This swinging arm carries a drive wheel and a castor under an indoor robot. Datum: the wheel axle's axis, on the arm's mid-plane; sizes in mm.

- Pivot: 76 ahead, level with the axle. An 8 pin runs in two flanged bushes (10 outside, 10 long, flange 15 × 1) between yoke legs 26.2 apart; the yoke's web lies 18.5 below.
- Axle: 15 across, entering from below. A cap under the arm, its top face 11 below the axis, clamps it with four M5 on 12 across × 25 along. The cap's tongue, 14.9 wide, runs up the axle's slot and bears on a flat of the axle, 6.5 below the axis.
- Castor plate: 8 thick, top face 2 below the axis, rear edge 103 ahead, M6 screws 112 and 127 ahead.
- Spring: 13 across, 22.5 long, 45 ahead, pushing down from the chassis plate 15 above the axis.

The arm stops on that plate at 4° castor up and 7° down. Over the axle the plate is open for 35 each way, with 35 headroom above the axis. Wheel load: 324 N, 51 outboard. 4,000 a year.

The arm is milled from 6061 on its side. Axle slot and pivot bore are cut in one setting, so the wheel runs parallel to the pivot.

It is 24 mm wide. With two 1 mm flanges that leaves 0.2 mm of play in the yoke. The roof has two slopes, at 4 and 7 degrees. Each lies flat on the chassis plate at its end of travel, so no separate stop is needed.

The spring stands in an 18 mm pocket, which leaves 2.5 mm round it to lean as the arm swings. A 14 mm seat holds its foot. Two walls of 3 mm remain beside the pocket. Counting them alone, 324 N × 45 mm bends them with about 32 MPa. The load stands 51 mm outboard, so it also twists the arm: with the walls 21 mm apart, 324 × 51 / 21 = 787 N pushes one up and the other down. Over half the pocket's 18 mm, on one wall's section modulus of 3 × 21.3² / 6 = 227 mm³, that adds 787 × 9 / 227 = 31 MPa. Together they make about 63 MPa, still far below the yield of 6061-T6, about 275 MPa.

Round the axle the arm grows into a block 38 mm long, which rises through the plate's opening. The slot is 15.1 mm wide, and a step under the nose takes the castor plate.

The model, in build123d:

```python
"""Bogie. Here z = 0 is the floor, 70 below the axle's axis; y = 0 is at the axle, and ahead is -Y."""

import math
from build123d import *

WHEEL_D = 140
AXLE_Z = WHEEL_D / 2
AXLE_D = 15
CASTOR_H = 60
BOGIE_W = 24
BOGIE_NOSE = -136
BOGIE_RIDGE = (-20, 13)
CASTOR_ARM_T = 8
CASTOR_ARM_BACK = -103
CASTOR_ARM_SCREWS = (-112, -127)
CASTOR_ARM_TOP = CASTOR_H + CASTOR_ARM_T
SPRING_FITTED = 22.5
SPRING_Y, SPRING_POCKET, SPRING_SEAT = -45, 18, (14, 2)  # the spring leans freely in the pocket; its seat: across, deep
BOGIE_RANGE = (-4, 7)
PIVOT_Y = -76
BUSH = (8.05, 10, 10)
CLAMP_W, CLAMP_TOP, CLAMP_SCREWS, CLAMP_SLOT = 38, 90, (12, 25), AXLE_D + 0.1
CAP_T = 12
PLATE_Z = 85
SPRING_Z = PLATE_Z - SPRING_FITTED
UP = (Align.CENTER, Align.CENTER, Align.MIN)
DOWN = (Align.CENTER, Align.CENTER, Align.MAX)


def grid(pitch, at=(0, 0)):
    """The four corners of a hole pattern."""
    return [(at[0] + sx * pitch[0] / 2, at[1] + sy * pitch[1] / 2) for sx in (-1, 1) for sy in (-1, 1)]


def both_sides(half):
    """A right half that ends on the centre line, and its mirror image."""
    return half + [(-x, y) for x, y in reversed(half) if x]


def turned(profile):
    """A solid about Z from (radius, height) corners."""
    with BuildPart() as solid:
        with BuildSketch(Plane.XZ):
            Polygon(*profile, align=None)
        revolve(axis=Axis.Z)
    return solid.part


def facing_down(x, y, z):
    return Location((x, y, z), (180, 0, 0))


def facing_side(side, x, y, z):
    """A place at side * x whose z points to that side and whose y points up."""
    return Location((side * x, y, z), (90, side * 90, 0))


def tapped(d, pitch, depth):
    """A blind tapped hole below z = 0, drilled three pitches deeper than its thread."""
    core, floor = (d - pitch) / 2, -depth - 3 * pitch
    return turned([(0, 0), (d / 2, 0), (d / 2, -depth), (core, -depth), (core, floor), (0, floor - 0.6 * core)])


def lead_in(d):
    """The chamfer at the mouth of a bore below z = 0."""
    return turned([(0, 0), (d / 2 + 0.3, 0), (d / 2, -0.3), (0, -0.3)])


def bogie_outline():
    """Seen from the side: a roof with two slopes, a rebate under its nose for the castor arm, and the axle's block behind it."""
    rebate, half = CASTOR_ARM_BACK + 3, CLAMP_W / 2
    up, down = (math.radians(abs(angle)) for angle in BOGIE_RANGE)
    roof = lambda y, slope: (y, AXLE_Z + (PLATE_Z - AXLE_Z - abs(y - PIVOT_Y) * math.sin(slope)) / math.cos(slope))
    with BuildSketch(Plane.YZ.offset(-BOGIE_W / 2)) as outline:
        Polygon((BOGIE_NOSE, CASTOR_ARM_TOP), (rebate, CASTOR_ARM_TOP), (rebate + CASTOR_ARM_T, CASTOR_H), (half, CASTOR_H), (half, CLAMP_TOP), (-half, CLAMP_TOP),
                roof(-half - 9, down), roof(PIVOT_Y + BOGIE_RIDGE[1], down), roof(PIVOT_Y + BOGIE_RIDGE[0], up), roof(BOGIE_NOSE, up), align=None)
        fillet([v for v in outline.vertices() if v.X > -CLAMP_W and v.Y > AXLE_Z] + outline.vertices().sort_by_distance((rebate, CASTOR_ARM_TOP))[:1], 6)
    return outline.sketch


r = CLAMP_SLOT / 2
with BuildPart() as bogie:
    extrude(bogie_outline(), amount=BOGIE_W, dir=(1, 0, 0))
    with BuildSketch(Plane.YZ):
        Polygon(*both_sides([(r + 1, CASTOR_H), (r, CASTOR_H + 1), (r, AXLE_Z)]), align=None)
        with Locations((0, AXLE_Z)):
            Circle(r)
        with Locations((PIVOT_Y, AXLE_Z)):
            Circle(BUSH[1] / 2)  # H7
    extrude(amount=BOGIE_W, both=True, mode=Mode.SUBTRACT)
    with Locations(*[facing_side(s, BOGIE_W / 2, PIVOT_Y, AXLE_Z) for s in (-1, 1)]):
        add(lead_in(BUSH[1]), mode=Mode.SUBTRACT)
    with Locations(*[facing_down(x, y, CASTOR_H) for x, y in grid(CLAMP_SCREWS)]):
        add(tapped(5, 0.8, CAP_T + 2), mode=Mode.SUBTRACT)
    with Locations(*[facing_down(0, y, CASTOR_ARM_TOP) for y in CASTOR_ARM_SCREWS]):
        Hole(6 / 2)  # M6
    with Locations((0, SPRING_Y, SPRING_Z + SPRING_SEAT[1])):
        Cylinder(SPRING_POCKET / 2, SPRING_FITTED, align=UP, mode=Mode.SUBTRACT)
        Cylinder(SPRING_SEAT[0] / 2, SPRING_SEAT[1], align=DOWN, mode=Mode.SUBTRACT)
        add(lead_in(SPRING_SEAT[0]), mode=Mode.SUBTRACT)

result = bogie.part
```
